- A plug that staff pull out by hand to let air into a vacuum chamber if the controls fail.
- It closes a socket with a smooth 6 mm bore, 12 mm deep, and an O-ring inside. The socket's flat face is the datum.
- The vacuum is 0.35 bar. The O-ring's grip takes up to 15 N to overcome.
- A cabinet door shuts 16.5 mm in front of the face, and a door flange passes 13.5 mm from the axis.
- It must be found and gripped with finger and thumb, perhaps in gloves.
- Solvent vapour, room temperature.
- One per machine, 600 a year.

Vacuum holds the plug with only 0.035 x 28 = 1 N, so the O-ring's 15 N decides the grip. Acetal slides well in rubber, needs no finish and turns cleanly; 600 a year wouldn't repay a mould.

The plug is 5.9 mm across and 10 mm long, with a tapered tip that enters the O-ring without cutting it. It stops 2 mm short of the bore's end, because an 8 mm shoulder seats on the socket's face first.

That shoulder runs on as a neck, 7 mm long, under a 16 mm head. Fingertips get 4 mm of edge to pull on, all round. The head ends 12 mm from the face, so the door shuts with 4.5 mm to spare, and it clears the door's flange by 5.5 mm.

The part in build123d (millimetres):

```python
"""Release knob."""

from build123d import *

RELEASE_OUTSIDE = [(2.5, -10), (2.95, -9), (2.95, 0), (4, 0), (4, 7), (8, 7), (8, 11), (7, 12)]
profile = [(0, -10), *RELEASE_OUTSIDE, (0, 12)]

with BuildPart() as p:
    with BuildSketch(Plane.XZ):
        with BuildLine():
            for a, b in zip(profile, profile[1:] + profile[:1]):
                RadiusArc(a[:2], b[:2], -b[2]) if len(b) > 2 else Line(a[:2], b)
        make_face()
    revolve(axis=Axis.Z)

result = p.part
```
